A cleaning robot carries its controllers on an upright wall between the water tank and the bumper. 120 a year.

Datum: the base plate's top, the centre line, and the wall's back face; in mm.
- Base plate: tapped M5 at x ±155 and ±205, 27 ahead of the back face. Between x ±90 it is cut away for a motor.
- Tank shelf: M4 screws at x −100, 0 and 100, height 255. The tank stands 10 behind the wall.
- Seven electrical units and a circuit board, 3.6 kg, fixed with M4 and M3 screws from the front, at heights from 180 to 460. Their cover is 540 wide and 94 deep from the back face, and ends at height 461.
- Two cable looms pass at x ±235, height 98, in grommets for 63 mm holes; a water hose at x −207, height 33, in one for 20 mm.
- Water runs off the hood above and must not reach the electronics.
- The controllers need to shed heat.

Light units, heat to shed and dripping water point to one bent sheet: aluminium 5052, 4 mm thick, laser-cut. It spreads heat well and weighs about a third of the same wall in steel. At 4 mm it also takes the M4 and M3 threads directly, so there are no loose nuts behind the wall.

The wall is 590 mm wide, 25 mm more than the cover on each side, for the cover's screws. Its top is bent forward at height 485 into a roof 115 mm long that falls by 8°. The roof reaches about 20 mm beyond the cover, so water drips off in front of it.

At the bottom, two feet of 80 mm each are bent forward to the base plate's threads and leave the middle open for the motor. The three screws into the tank shelf steady the wall halfway up. Two rows of slots below the units take cable ties, so that the looms don't hang on their plugs.

The model, in CadQuery:

```python
"""Bulkhead. The origin is on the floor between the drive wheels, and -y points ahead: the base plate's top is at z = 267, the wall's back face at y = -95."""

from math import cos, radians, sin, tan
import cadquery as cq

PLATE = 4
BEND_R = 5
BASE_Z, BASE_T = 262, 5  # the base plate's underside and thickness
BASE_TOP = BASE_Z + BASE_T
BOX_FRONT = -135
SHELF_Z = 540
SHELF_TIE_X = (-100, 0, 100)
BULKHEAD_Y, BULKHEAD_W, BULKHEAD_TOP, BULKHEAD_FEET, BULKHEAD_FOOT_Y = -95, 590, 752, (155, 205), -122
ROOF_L, ROOF_FALL = 115, radians(8)  # its top is bent forward and sheds what runs off the hood
BULKHEAD_HOLES = ((-235, 365, 63), (235, 365, 63), (-207, 300, 20))  # x, z, diameter
HUTCH_W = 540
HUTCH_SCREW_Z = (470, 700)
UNITS = {  # x, z, width, height, depth, sockets below and above
    "Navigation computer": (-165, 657, 170, 120, 55, 5, 0), "Traction controller": (-185, 500, 140, 90, 40, 7, 3), "Brush controller": (185, 500, 140, 90, 40, 5, 1),
    "Main contactor": (-40, 562, 86, 46, 50, 3, 0), "Turbine relay": (60, 565, 70, 40, 40, 3, 0), "Fuse holder": (0, 477, 186, 44, 40, 9, 4), "Safety relay": (190, 660, 150, 60, 50, 8, 5)}
BOARD_HOLES = (80, 50)
BOARD_AT = (25, 645)
SIDES = (-1, 1)


def pairs(*spots):
    """Each spot on both sides of the centre line."""
    return [(s * x, *rest) for s in SIDES for x, *rest in spots]


def grid(width, length):
    return [(a * width / 2, b * length / 2) for a in SIDES for b in SIDES]


def folded(plane, t, start, corner, end):
    """The section of sheet with one bend, drawn on a workplane about its mid line."""
    a, p, b = (cq.Vector(*c) for c in (start, corner, end))
    u, v = (p - a).normalized(), (b - p).normalized()
    back = (BEND_R + t / 2) * tan(u.getAngle(v) / 2)
    m, n = (cq.Vector(-w.y, w.x) * (t / 2) for w in (u, v))
    before, after = p - u * back, p + v * back

    def at(point):
        return point.toTuple()[:2]

    return (
        plane.moveTo(*at(a + m))
        .lineTo(*at(before + m))
        .tangentArcPoint(at(after + m), relative=False)
        .lineTo(*at(b + n * 1) if False else at(b + n))
        .lineTo(*at(b - n))
        .lineTo(*at(after - n))
        .tangentArcPoint(at(before - m), relative=False)
        .lineTo(*at(a - m))
        .close()
    ) if False else _section(plane, a, b, before, after, m, n)


def _section(plane, a, b, before, after, m, n):
    """The closed outline of a bend between two straight legs."""
    return (
        plane.moveTo(a.x + m.x, a.y + m.y)
        .lineTo(before.x + m.x, before.y + m.y)
        .tangentArcPoint((after.x + n.x, after.y + n.y), relative=False)
        .lineTo(b.x + n.x, b.y + n.y)
        .lineTo(b.x - n.x, b.y - n.y)
        .lineTo(after.x - n.x, after.y - n.y)
        .tangentArcPoint((before.x - m.x, before.y - m.y), relative=False)
        .lineTo(a.x - m.x, a.y - m.y)
        .close()
    )


def bores(d, spots):
    """Pins that cut round holes through the wall, at each x, z."""
    return cq.Workplane("XZ", origin=(0, BULKHEAD_Y, 0)).pushPoints(spots).circle(d / 2).extrude(PLATE)


BULKHEAD_SCREWS = pairs(*[(x, BULKHEAD_FOOT_Y) for x in BULKHEAD_FEET])
SHELF_TIE_Z = SHELF_Z - 18


def unit_screws(name):
    """The four or two fixing holes of a unit on the bulkhead, about its middle."""
    width, height = UNITS[name][2:4]
    return grid(width - 12, height - 12) if height > 80 else pairs((width / 2 - 6, 0))


UNIT_SCREWS = [(UNITS[name][0] + x, UNITS[name][1] + z) for name in UNITS for x, z in unit_screws(name)]
BOARD_POSTS = [(BOARD_AT[0] + k * BOARD_HOLES[0], BOARD_AT[1] + s * BOARD_HOLES[1]) for k in (-1, 0, 1) for s in SIDES]
HUTCH_SCREWS = pairs(*[(HUTCH_W / 2 + 14, z) for z in HUTCH_SCREW_Z])

mid, foot, eave = BULKHEAD_Y - PLATE / 2, BASE_TOP + PLATE + BEND_R, BULKHEAD_TOP - 20
wall = (
    cq.Workplane("XZ", origin=(0, BULKHEAD_Y, 0))
    .center(0, (foot + eave) / 2)
    .rect(BULKHEAD_W, eave - foot)
    .extrude(PLATE)
    .edges("|Y and <Z")
    .fillet(5)
)
for x, z, d in BULKHEAD_HOLES:
    wall = wall.cut(bores(d, [(x, z)]))
wall = wall.cut(bores(5, [(x, SHELF_TIE_Z) for x in SHELF_TIE_X]))
wall = wall.cut(bores(4, UNIT_SCREWS + HUTCH_SCREWS))
wall = wall.cut(bores(3, BOARD_POSTS))

roof = folded(
    cq.Workplane("YZ"), PLATE,
    (mid, eave - 1), (mid, BULKHEAD_TOP), (mid - ROOF_L * cos(ROOF_FALL), BULKHEAD_TOP - ROOF_L * sin(ROOF_FALL)),
).extrude(BULKHEAD_W / 2, both=True)
wall = wall.union(roof)

for s in SIDES:
    flange = folded(
        cq.Workplane("YZ", origin=(s * sum(BULKHEAD_FEET) / 2, 0, 0)), PLATE,
        (mid, foot + 1), (mid, BASE_TOP + PLATE / 2), (BOX_FRONT + 2, BASE_TOP + PLATE / 2),
    ).extrude(40, both=True)
    wall = wall.union(flange)
wall = wall.cut(cq.Workplane("XY", origin=(0, 0, BASE_TOP)).pushPoints(BULKHEAD_SCREWS).circle(3).extrude(PLATE))

result = wall
```
